- Job: keep the two side plates of a crawler's frame apart above an axle, where the wheels push the plates' upper edges together.
- The plates are parallel, 12 mm thick, with 60 mm between their inner faces.
- Each plate has one 9 mm hole on the strut's axis, countersunk from outside for an M8 x 25 screw.
- Load: 4.9 kN of compression when a magnet passes over a weld.
- Wet, salty surroundings.
- Two per machine, 80 a year.

This is a short column, so I turn it from 20 mm round bar in 6061-T6 and face it to 60 mm. Square ends matter most, because they set the distance between the plates.

Each end is tapped M8, 16 mm deep. The screw reaches 13 mm past the plate, so it never bottoms. Between the two drilled holes some 16 mm stay solid.

The end face bears on the plate between the 9 mm hole and the 0.5 mm chamfer, on about 220 mm². At 4.9 kN that is 22 MPa. Round the thread the bar sees 19 MPa. A thinner bar would carry the load too, but would leave less face round the hole.

The model, in build123d:

```python
"""Cross strut."""

import math
from build123d import *

DRIVE_Y = 74
SPINE_T = 12
STRUT_D = 20
STRUT_TAP = 16
CASE_T = 32
SPINE_Y = DRIVE_Y - CASE_T - SPINE_T  # inner faces of the spine plates
PITCH = {3: 0.5, 4: 0.7, 5: 0.8, 6: 1, 8: 1.25, 10: 1.5, 12: 1.75, 16: 2}
POINT = math.tan(math.radians(31)) / 2  # height of a drill's point over its diameter
STRUT = ([(STRUT_D, -SPINE_Y, 0.5), (STRUT_D, SPINE_Y, 0.5)], [])


def chamfered(parts):
    """A turned section's outside and inside as (radius, z) points, with the chamfers cut."""
    outside, inside = parts
    inside = inside or [(0, outside[0][1]), (0, outside[-1][1])]
    loop = [(p[0] / 2, p[1], p[2] if len(p) > 2 else 0) for p in (*outside, *inside[::-1])]
    cut = []
    for k, (r, z, c) in enumerate(loop):
        ways = [(n[0] - r, n[1] - z) for n in (loop[k - 1], loop[(k + 1) % len(loop)])]
        cut.append([(r + c * a / math.hypot(a, b), z + c * b / math.hypot(a, b)) for a, b in ways] if c else [(r, z)])
    return sum(cut[:len(outside)], []), sum(cut[len(outside):], [])[::-1]


def section(parts):
    """The sketch that a turned piece is revolved from."""
    outside, inside = chamfered(parts)
    with BuildSketch(Plane.XZ) as sketch:
        Polygon(*outside, *inside[::-1], align=None)
    return sketch.sketch


def facing(at, way):
    """The place at a point whose z axis points that way."""
    return Location(Plane(origin=at, z_dir=way))


def holes(places, d, depth, core=None, core_depth=None, sink=0, point=True):
    """Drilled holes that run down the z axis of each place: d to depth, then the tap's core to core_depth; sink is a 90 degree countersink."""
    last, end = core or d, core_depth or depth
    wall = [(last, -end), *([(core, -depth), (d, -depth)] if core else []), *([(d, (d - sink) / 2), (sink, 0)] if sink else [(d, 0)])]
    with BuildPart() as drill:
        with BuildSketch(Plane.XZ):
            Polygon((0, -end - last * POINT * point), *[(across / 2, z) for across, z in wall], (0, 0), align=None)
        revolve(axis=Axis.Z)
    return [drill.part.moved(place) for place in places]


def tapped(places, d, depth, pitch=None):
    """Blind threads: drilled three pitches deeper than they are tapped."""
    pitch = pitch or PITCH[d]
    return holes(places, d, depth, tap_drill(d, pitch), depth + 3 * pitch)


def tap_drill(d, pitch=None):
    return round(d - (pitch or PITCH[d]) + 0.01, 1)


def on(z, points, up=1):
    return [facing((x, y, z), (0, 0, up)) for x, y in points]


with BuildPart() as strut:
    revolve(section(STRUT), Axis.Z)
    add(tapped(on(SPINE_Y, [(0, 0)]) + on(-SPINE_Y, [(0, 0)], -1), 8, STRUT_TAP), mode=Mode.SUBTRACT)

result = strut.part
```
